- A nut rolled by the thumb; it moves the jaw of a pocket wrench by an M4 x 0.7 stainless steel rod that is fast in the jaw.
- Datum: upper wall of its window, measured downwards (mm). The window is 14 long and 11 wide.
- Upper end: thrust washer, bore 5.2, outside 8.5, 0.5 thick, against the wall. It takes 1.73 kN.
- Lower end: shim, 5 x 8, 0.5 thick, against the far wall, then a wave washer, 5 x 8, 0.7 high when free and 0.4 as fitted. A slot 5.2 wide continues below the window.
- Rod axis: 3.5 behind the wrench's front face. Behind the wheel runs a trough of radius 4.75 about that axis.
- At full opening the rod's end is at 7.5, with a 0.5 chamfer; keep 6 of thread engaged.
- Sweat, rain, lint.
- 1,500 a year.

Taking the washers from the window fixes the main length: 14 - 0.5 - 0.5 - 0.4 = 12.6 mm. A diameter of 9 mm stands 1 mm proud of the front for the thumb and clears the trough by 0.25 mm.

Each end has a 4.9 mm spigot to centre its washers. The lower one is 1.4 mm long, more than the 1.2 mm of shim and free wave washer, so they stay on while the wheel is pushed into place. It dips into the slot below. The upper one is 0.45 mm, just under the thrust washer's thickness, so the load goes through the washer. The thread runs through both, and 7 mm stays engaged at full opening.

I turn it from titanium grade 2, which doesn't rust, then mill 16 flutes 0.3 mm deep for grip and polish it. Titanium galls on a dry stainless steel thread, so the rod must be wiped with PTFE dry lubricant before the wheel draws it in, and again if the wheel starts to turn stiffly.

The model, in OpenSCAD:

```openscad
// Thumbwheel.
//
// The origin is on the axis, at the lower end face of the 9 mm diameter:
// 13.1 mm below the window's upper wall as fitted. Z points up, towards that wall.

$fn = 96;

rod_d = 4;
wheel_d = 9;
wheel_l = 12.6;
wheel_chamfer = 0.5;
flutes = 16;
flute_r = 0.75;
flute_depth = 0.3;
spigot_d = 4.9;  // the spigot and collar carry the washers below and above the wheel
spigot_l = 1.4;
collar_l = 0.45;

eps = 0.01;

module spigot() {
    translate([0, 0, -spigot_l])
        cylinder(d = spigot_d, h = spigot_l + wheel_l + collar_l);
}

module flutes() {
    for (i = [0 : flutes - 1])
        rotate([0, 0, (i + 0.5) * 360 / flutes])
            translate([wheel_d / 2 + flute_r - flute_depth, 0, -eps])
                cylinder(r = flute_r, h = wheel_l + 2 * eps);
}

module chamfered_cylinder(d, h, chamfer) {
    rotate_extrude()
        polygon([
            [0, 0],
            [d / 2 - chamfer, 0],
            [d / 2, chamfer],
            [d / 2, h - chamfer],
            [d / 2 - chamfer, h],
            [0, h]
        ]);
}

module wheel() {
    difference() {
        union() {
            chamfered_cylinder(wheel_d, wheel_l, wheel_chamfer);
            spigot();
        }
        translate([0, 0, -spigot_l - eps])
            cylinder(d = rod_d, h = spigot_l + wheel_l + collar_l + 2 * eps);
        flutes();
    }
}

wheel();
```
